Inside a robot's wrist, a short shaft carries the drive from a belt pulley into a strain-wave reducer, with 2.6 N m at peak and up to 4,800 rpm. From the inner face of its bearings, outward positive: two ball bearings 15 × 28 × 7 lie side by side from 0 to 14 mm; the pulley's hub, bore 14 with a 5 mm keyway, from 14 to 31; the reducer's input hub, bore 12 with a 4 mm keyway, from -20 to -4. Only the bearings' inner rings may be touched, up to Ø18.6. Both hubs are to be held endwise from the shaft's ends and must come off for service. The bearings are sealed and the reducer's side is greased; 400 shafts a year.

Everything stacks on one shoulder, Ø18.6 and 4 mm long, between the reducer's hub and the bearings. The pulley's hub presses the two inner rings against it, so the bearings need no nut or ring on the shaft.

From there the diameters step down, 15 mm for the bearings and 14 for the pulley, and 12 on the reducer's side, so each part slides on from its own end. The bearing seat is ground 0.01 mm over size for a light press; the hub seats are 0.02 mm under, so the hubs come off. Both hub seats end 0.5 mm short of their hubs, so the end screws clamp the hubs and do not bottom on the shaft. The shaft is 50 mm long.

Each end has a keyway for a 10 mm key and a thread, M4 and M5. Between keyway and thread 1.5 mm of steel remains. The torque strains a solid Ø12 shaft by 8 MPa. The keyway and the M4 thread weaken that end, but even the Ø7 ring that they leave whole round the thread would carry the torque alone at 43 MPa, so C45 needs no hardening.

The part in CadQuery (millimetres):

```python
"""Pitch shaft, along z. It starts at z = 0 with its end in the reducer's hub; the inner face of the bearings lies at z = 19.5, and +z points outward."""

import cadquery as cq

GRIP = 0.01  # by which a ground journal is larger than its bearing's bore; the outer rings slide in H7 seats
PITCH = {4: 0.7, 5: 0.8}
KEYWAY = {12: (4, 2.5, 1.8), 14: (5, 3, 2.3)}  # DIN 6885: width, depth in shaft, in hub
JIG_POINT = 0.3  # length of a drill's point in diameters: 118 degrees in a jig
EDGE = 0.5


def tap_drill(d):
    return round(d - PITCH[d] + 0.01, 1)


def key_seat(shaft, middle, length):
    """The pocket for a key in a shaft along z."""
    width, deep, _ = KEYWAY[shaft]
    return (
        cq.Workplane("YZ", origin=(shaft / 2 - deep, 0, middle))
        .rect(width, length)
        .extrude(deep)
        .edges("|X")
        .fillet(width / 2 - 0.01)
    )


def end_hole(d, depth, end, inward):
    """The room of a blind tapped hole that starts at z = end; inward is 1 or -1 along z."""
    core = tap_drill(d)
    deep = depth + 3 * PITCH[d]
    return (
        cq.Workplane("XZ", origin=(0, 0, end))
        .polyline([
            (0, 0),
            (d / 2, 0),
            (d / 2, inward * depth),
            (core / 2, inward * depth),
            (core / 2, inward * deep),
            (0, inward * (deep + JIG_POINT * core)),
        ])
        .close()
        .revolve(360, (0, 0), (0, 1))
    )


WRIST_MOTOR_SHAFT = 14
PITCH_GEAR_THICK = 10
PITCH_SEAT = 62
BEARING = (15, 28, 7)  # 6902-2RS, for the three wrist shafts
SHOULDER_D = 18.6
OUTER_BEARING = 92
PITCH_CAP_Y = PITCH_SEAT + PITCH_GEAR_THICK
PITCH_BEARINGS = OUTER_BEARING - 2 * BEARING[2]
PULLEY_END, WAVE_HUB, WAVE_BORE = 109, 16, 12
PULLEY_SEAT = (WRIST_MOTOR_SHAFT - 0.02, PULLEY_END - 0.5 - OUTER_BEARING)
WAVE_SEAT = (WAVE_BORE - 0.02, WAVE_HUB - 0.5)
JOURNAL_D = BEARING[0] + GRIP
KEY_LENGTH, END_THREAD = 10, {12: 4, 14: 5}

# radii and ends of the steps
wave_r, shoulder_r, journal_r, pulley_r = WAVE_SEAT[0] / 2, SHOULDER_D / 2, JOURNAL_D / 2, PULLEY_SEAT[0] / 2
shoulder_z = WAVE_SEAT[1]
journal_z = shoulder_z + PITCH_BEARINGS - PITCH_CAP_Y - 2
pulley_z = journal_z + 2 * BEARING[2]
total = pulley_z + PULLEY_SEAT[1]

shaft = (
    cq.Workplane("XZ")
    .polyline([
        (0, 0),
        (wave_r - EDGE, 0),
        (wave_r, EDGE),
        (wave_r, shoulder_z),
        (shoulder_r - EDGE, shoulder_z),
        (shoulder_r, shoulder_z + EDGE),
        (shoulder_r, journal_z - EDGE),
        (shoulder_r - EDGE, journal_z),
        (journal_r, journal_z),
        (journal_r, pulley_z - (journal_r - pulley_r)),  # the chamfer takes up the whole step
        (pulley_r, pulley_z),
        (pulley_r, total - EDGE),
        (pulley_r - EDGE, total),
        (0, total),
    ])
    .close()
    .revolve(360, (0, 0), (0, 1))
)

# A keyway and a tapped hole at each end
result = (
    shaft
    .cut(key_seat(WAVE_BORE, WAVE_SEAT[1] / 2, KEY_LENGTH))
    .cut(end_hole(END_THREAD[WAVE_BORE], 10, 0, 1))
    .cut(key_seat(WRIST_MOTOR_SHAFT, total - PULLEY_SEAT[1] / 2, KEY_LENGTH))
    .cut(end_hole(END_THREAD[WRIST_MOTOR_SHAFT], 10, total, -1))
)
```
